This is the pressure body of a 3 inch hose coupling, 30,000 a year. Measure depth from the mouth face and radius from the flow axis.

- **Adapter:** 91.5 mm across. Locked, its nose lies 51.4 mm deep and squeezes a 94.5 × 76.2 × 6.35 mm gasket by 1.4 mm, less 0.6 mm of play and give.
- **Port:** male 3-8 NPT at the far end; 70 mm clear for flow.
- **Two opposite cam arms:** 13.6 mm wide, on cross pins at radius 53.4, depth 27.4 mm. Closed, the arm's R12 throat is centred at radius 52.9, depth 49.7; swung open 110°, its R40 back at radius 84.5, depth 38.3.
- **Pins:** 7.51 mm shank, 36 mm long, knurled to 7.58 under an 8.7 mm head.
- **Loads:** 3.5 bar, tested at 5.25, when each pin pushes 2.8 kN outward and toward the mouth.

It carries fertiliser outdoors at up to 50 °C, with no more than 2 bar when warm.

Fertiliser attacks bare aluminium and nylon swells, so I mould the body in polypropylene with 30% glass. The socket's draft takes it from 92.6 to 91.8 mm. The gasket's shoulder is at 56.3 mm: the nose's 51.4 plus 4.9 of squeezed rubber.

The recess is 94.8 × 6.7 mm, and its lip overlaps the gasket by 1.35 mm a side. Filled plastic will not strip from that undercut, so it is turned. Its thinnest wall is 3.9 mm: 0.525 × 47.4 / 3.9 = 6.4 MPa of hoop stress in the test.

Each 40 mm lug is parted by a 14 mm slot into two ears. Their holes are reamed to 7.5 mm and counterbored for the head, leaving about 18 mm of bearing at 21 MPa. Cores keep the ears from voiding, and a buttress backs each pin toward the mouth.

A rib stops the closed arm. A bridge at the mouth stops the open one and ties the ears together. The flow bore is 72 mm at its narrowest.

The part in CadQuery (millimetres):

```python
"""Body."""

from math import cos, hypot, radians, sin, sqrt, tan
import cadquery as cq

DRAFT = 0.5
MOUTH_D, BORE_D = 92.6, 91.8  # the socket tapers as moulded, and takes the 91.5 adapter of A-A-59326, 3 inch
ENTRY, MOUTH_EDGE = 3.6, 0.6
RIM_D, RIM_L, RIM_ROOT_R, BAND_D, BAND_W = 113, 5.4, 1.5, 113.6, 2.4
BACK_LEAN = 0.3  # draft on the backs of rim and shoulder
SOCKET_D, SOCKET_L, SOCKET_EDGE_R = 104, 60, 2
SHOULDER_D, SHOULDER_T = 96, 5.4  # behind the gasket
LENGTH = 115.5
FLOW_D, FLOW_END_D = 75, 72
FLOW_LAND = 3  # straight where the gate is cut out
PIPE_D, END_PITCH_D, PITCH, TAPER, FLANK = 88.9, 84.85, 25.4 / 8, 1 / 16, 30
THREAD_H, TURNS = 2.4, 16
END_CHAMFER, END_LEAD = 2.5, 4.5  # down to the thread's root, so that it starts without a feather edge
ROOT_D, ROOT_L, ROOT_R, RUN_OUT = 84.5, 4, 2, 5  # the thread runs out into the neck's root
SEAT_Y = 56.3
RECESS_D, RECESS_W, RECESS_R = 94.8, 6.7, 1.2
RECESS_Y = SEAT_Y - RECESS_W
LUG_W, LUG_R = 40, 64
LUG_KNEE_R, LUG_KNEE_Y, LUG_FOOT_R, LUG_BLEND = 63.3, 49.5, 48.5, 16
LUG_CHAMFER, LUG_EDGE_R, LUG_ROOT_R = 2.5, 2, 2
SLOT_W = 14
BRIDGE_SLOPE = 35  # the open arm lands on the bridge at the mouth
STOP_Y, STOP_W = 41.4, 3  # the closed arm lands with its throat on a rib between the ears
EAR_IN, EAR_OUT, BOSS_W, CORE_Y, CORE_R = 5, 3, 11, 4, 2
BUTTRESS_FOOT, BUTTRESS_HEAD, BUTTRESS_OUT, BUTTRESS_R = 7.5, 5.6, 4.5, 1  # from the pin's axis; the foot falls back outward
CORE_D, CORE_BACK_D, CORE_RAMP = 100, 102.6, 4
PIN_X, PIN_Y = 53.4, 27.4
HEAD_SEAT_D, HEAD_SUNK, HEAD_ROOT = 8.8, 3.5, 0.2  # the head stops the pin on the floor of its seat
EAR_HOLE = 7.5
CAM_R, THROW, THROW_ANGLE, NOSE_R, NOSE_ANGLE = 10, 3, 48, 7, 54
BAR_OUT = 19.1
BACK_R = 40
NECK_IN, THROAT_R = 11.5, 12


def turned(point, angle):
    """The point, turned about the origin in the XY plane."""
    c, s = cos(radians(angle)), sin(radians(angle))
    return cq.Vector(point.x * c - point.y * s, point.x * s + point.y * c)


CAM = turned(cq.Vector(THROW, 0), -THROW_ANGLE)
NOSE = CAM + turned(cq.Vector(CAM_R - NOSE_R, 0), -NOSE_ANGLE)
BACK = cq.Vector(CAM.x + sqrt((BACK_R - CAM_R) ** 2 - (BAR_OUT - BACK_R - CAM.y) ** 2), BAR_OUT - BACK_R)
THROAT = cq.Vector(NOSE.x + sqrt((NOSE_R + THROAT_R) ** 2 - (NECK_IN - THROAT_R - NOSE.y) ** 2), NECK_IN - THROAT_R)
CLOSED, OPEN = 0, 110


def make_slot():
    """All that is cut from the right lug: the arm's window, the channel behind the stop rib, and the ears' cores."""
    back, throat = turned(BACK, OPEN), turned(THROAT, CLOSED)
    slope = radians(BRIDGE_SLOPE)
    touch_x, touch_y = PIN_X + back.y - BACK_R * sin(slope), PIN_Y + back.x - BACK_R * cos(slope)
    inner, outer = BORE_D / 2 - 3, LUG_R + 2
    lean = (outer - inner) * tan(radians(DRAFT))
    bridge = [(x, touch_y - (x - touch_x) * tan(slope)) for x in (inner, CORE_D / 2 + 1, touch_x + 1, outer)]
    bridge.insert(2, (bridge[1][0], bridge[2][1] + lean))
    core_w = (LUG_W - SLOT_W) / 2 - EAR_IN - EAR_OUT
    core_z = (SLOT_W + core_w) / 2 + EAR_IN

    sections = []
    for x, foot in ((inner, BUTTRESS_FOOT), (PIN_X, BUTTRESS_FOOT), (outer, BUTTRESS_OUT)):  # the front core ends on the buttress
        inset = (outer - x) * tan(radians(DRAFT))
        y, z = PIN_Y - inset, core_w / 2 - inset
        section = (
            cq.Sketch()
            .polygon([(CORE_Y + inset, core_z - z), (y - foot, core_z - z), (y - BUTTRESS_HEAD, core_z + z),
                      (CORE_Y + inset, core_z + z), (CORE_Y + inset, core_z - z)])
            .vertices().fillet(BUTTRESS_R).reset()
        )
        sections.append(section.moved(cq.Location((0, 0, x))))
    front_cores = cq.Workplane("YZ").placeSketch(*sections).loft(ruled=True).mirror("XY", union=True)

    core_l = SOCKET_L + CORE_R - PIN_Y - BOSS_W / 2
    core_mid = PIN_Y + BOSS_W / 2 + core_l / 2
    channel_l = SOCKET_L - STOP_Y
    back_section = (
        cq.Sketch()
        .push([(core_z, core_mid), (-core_z, core_mid)]).rect(core_w, core_l).reset()
        .push([(0, STOP_Y + STOP_W + channel_l / 2)]).rect(SLOT_W + 2 * lean, channel_l).reset()
        .vertices().fillet(CORE_R).reset()
    )
    back_cores = (
        cq.Workplane("ZY", origin=(outer, 0, 0))
        .placeSketch(back_section)
        .extrude(outer - inner, taper=DRAFT)
    )
    floor = (  # their floor rises over the gasket recess
        cq.Workplane("XY")
        .polyline([(0, 0), (CORE_D / 2, 0), (CORE_D / 2, RECESS_Y - CORE_RAMP), (CORE_BACK_D / 2, RECESS_Y),
                   (CORE_BACK_D / 2, LENGTH), (0, LENGTH)])
        .close()
        .revolve(360, (0, 0, 0), (0, 1, 0))
    )
    cores = front_cores.union(back_cores).cut(floor)

    throat_x, throat_y = PIN_X + throat.y, PIN_Y + throat.x
    rib_top = (  # the rib's top fits the arm's throat
        cq.Workplane("XY")
        .moveTo(throat_x, throat_y - THROAT_R)
        .threePointArc((throat_x + THROAT_R * sqrt(0.5), throat_y - THROAT_R * sqrt(0.5)), (throat_x + THROAT_R, throat_y))
        .lineTo(outer, throat_y)
        .lineTo(outer, PIN_Y)
        .lineTo(throat_x, PIN_Y)
        .close()
        .extrude(SLOT_W, both=True)
    )
    sides = (
        cq.Workplane("XZ")
        .polyline([(inner, -SLOT_W / 2), (outer, -SLOT_W / 2 - lean), (outer, SLOT_W / 2 + lean), (inner, SLOT_W / 2)])
        .close()
        .extrude(-LENGTH)
    )
    return (
        cq.Workplane("XY")
        .polyline([*bridge, (outer, STOP_Y + lean), (inner, STOP_Y - lean)])
        .close()
        .extrude(SLOT_W, both=True)
        .union(rib_top)
        .intersect(sides)
        .union(cores)
    )


def make_thread_turn(turn):
    """One turn of the thread's groove, counted from the neck's end."""
    sections = []
    for angle in range(0, 361, 15):
        depth = PITCH * (turn + angle / 360 - 0.5)
        pitch_r = (END_PITCH_D + depth * TAPER) / 2
        flank = [(pitch_r + h, PITCH / 4 + h * tan(radians(FLANK))) for h in (-THREAD_H / 2, THREAD_H / 2 + 0.1)]
        points = [cq.Vector(r, -w) for r, w in flank] + [cq.Vector(r, w) for r, w in flank[::-1]]
        place = cq.Location(cq.Vector(0, LENGTH - depth, 0), cq.Vector(0, 1, 0), 90 - angle)
        sections.append(cq.Wire.makePolygon(points, close=True).moved(place))
    return cq.Workplane(obj=cq.Solid.makeLoft(sections))


def make_lugs():
    outline = (
        cq.Sketch()
        .polygon([(BORE_D / 2, 0), (LUG_R, 0), (LUG_KNEE_R, LUG_KNEE_Y), (LUG_FOOT_R, SOCKET_L),
                  (BORE_D / 2, SOCKET_L), (BORE_D / 2, 0)])
        .vertices(cq.selectors.NearestToPointSelector((LUG_KNEE_R, LUG_KNEE_Y, 0)))
        .fillet(LUG_BLEND)
        .reset()
    )
    return (
        cq.Workplane("XY")
        .placeSketch(outline)
        .revolve(360, (0, 0, 0), (0, 1, 0))
        .intersect(cq.Workplane("XY").box(3 * LUG_R, 2 * LENGTH, LUG_W))
        .faces("|Z")
        .edges()
        .filter(lambda e: abs(e.Center().x) > LUG_FOOT_R and e.Center().y > 1)
        .fillet(LUG_EDGE_R)
    )


crest_d, back_y = END_PITCH_D + THREAD_H, SEAT_Y + SHOULDER_T
lugs, slot, turns = make_lugs(), make_slot(), [make_thread_turn(turn) for turn in range(TURNS)]

outline = (  # socket, shoulder and neck
    cq.Sketch()
    .polygon([(0, 0), (SOCKET_D / 2, 0), (SOCKET_D / 2, SOCKET_L), (SHOULDER_D / 2, back_y), (ROOT_D / 2, back_y + BACK_LEAN),
              (ROOT_D / 2, back_y + ROOT_L), (PIPE_D / 2, back_y + ROOT_L + RUN_OUT), (PIPE_D / 2, LENGTH - (PIPE_D - crest_d) / TAPER),
              ((crest_d + END_LEAD * TAPER) / 2, LENGTH - END_LEAD), (crest_d / 2 - END_CHAMFER, LENGTH), (0, LENGTH), (0, 0)])
    .vertices(cq.selectors.NearestToPointSelector((ROOT_D / 2, back_y + BACK_LEAN, 0)))
    .fillet(ROOT_R)
    .reset()
    .vertices(cq.selectors.NearestToPointSelector((ROOT_D / 2, back_y + ROOT_L, 0)))
    .fillet(ROOT_R)
    .reset()
    .vertices(cq.selectors.NearestToPointSelector((SOCKET_D / 2, SOCKET_L, 0)))
    .fillet(SOCKET_EDGE_R)
    .reset()
)
body = cq.Workplane("XY").placeSketch(outline).revolve(360, (0, 0, 0), (0, 1, 0)).union(lugs)

# the lugs' backs meet the socket here
meet_y = LUG_KNEE_Y + (SOCKET_L - LUG_KNEE_Y) * (LUG_KNEE_R - SOCKET_D / 2) / (LUG_KNEE_R - LUG_FOOT_R)


def is_lug_root(edge):
    """Whether the edge lies between a lug and the socket's outside."""
    return 1 < edge.Center().y < meet_y + 0.1 and all(
        abs(hypot(p.x, p.z) - SOCKET_D / 2) < 0.01 for p in (edge.startPoint(), edge.endPoint())
    )


body = body.edges().filter(is_lug_root).fillet(LUG_ROOT_R)

rim = (  # raised rim, blended into the lugs
    cq.Workplane("XY")
    .polyline([(0, 0), (RIM_D / 2, 0), (RIM_D / 2, RIM_L), (BORE_D / 2, RIM_L + BACK_LEAN), (0, RIM_L + BACK_LEAN)])
    .close()
    .revolve(360, (0, 0, 0), (0, 1, 0))
)
body = (
    body.union(rim)
    .edges()
    .filter(lambda e: 1 < e.Center().y < RIM_L + BACK_LEAN and abs(e.Center().y - RIM_L) > 0.01)  # all but the rim's own edge
    .fillet(RIM_ROOT_R)
)
band = cq.Workplane("XZ", origin=(0, RIM_L, 0)).circle(BAND_D / 2).extrude(BAND_W)  # its band
body = body.union(band).faces("<Y").edges().chamfer(MOUTH_EDGE)

bore = (  # entry, socket, gasket recess and flow bore
    cq.Sketch()
    .polygon([(0, 0), (MOUTH_D / 2 + ENTRY, 0), (MOUTH_D / 2, ENTRY), (BORE_D / 2, RECESS_Y),
              (RECESS_D / 2, RECESS_Y), (RECESS_D / 2, SEAT_Y), (FLOW_D / 2, SEAT_Y),
              (FLOW_END_D / 2, LENGTH - FLOW_LAND), (FLOW_END_D / 2, LENGTH), (0, LENGTH), (0, 0)])
    .vertices(cq.selectors.NearestToPointSelector((RECESS_D / 2, SEAT_Y, 0)))
    .fillet(RECESS_R)
    .reset()
)
body = body.cut(cq.Workplane("XY").placeSketch(bore).revolve(360, (0, 0, 0), (0, 1, 0)))
lug_chamfer = (  # the lugs' front chamfer
    cq.Workplane("XY")
    .polyline([(LUG_R - LUG_CHAMFER, 0), (LUG_R + 1, 0), (LUG_R + 1, LUG_CHAMFER + 1)])
    .close()
    .revolve(360, (0, 0, 0), (0, 1, 0))
)
body = body.cut(lug_chamfer)
body = body.cut(slot).cut(slot.rotate((0, 0, 0), (0, 1, 0), 180))

seat_z = LUG_W / 2 - HEAD_SUNK
pin_hole = (  # a pin goes in from either side
    cq.Workplane("XZ", origin=(PIN_X, PIN_Y, 0))
    .polyline([(0, 0), (EAR_HOLE / 2, 0), (EAR_HOLE / 2, seat_z - HEAD_ROOT), (EAR_HOLE / 2 + HEAD_ROOT, seat_z),
               (HEAD_SEAT_D / 2, seat_z), (HEAD_SEAT_D / 2, LUG_W / 2 + 1), (0, LUG_W / 2 + 1)])
    .close()
    .revolve(360, (0, 0, 0), (0, 1, 0))
    .mirror("XY", union=True)
)
body = body.cut(pin_hole).cut(pin_hole.mirror("YZ"))

for groove in turns:
    body = body.cut(groove)

result = body
```
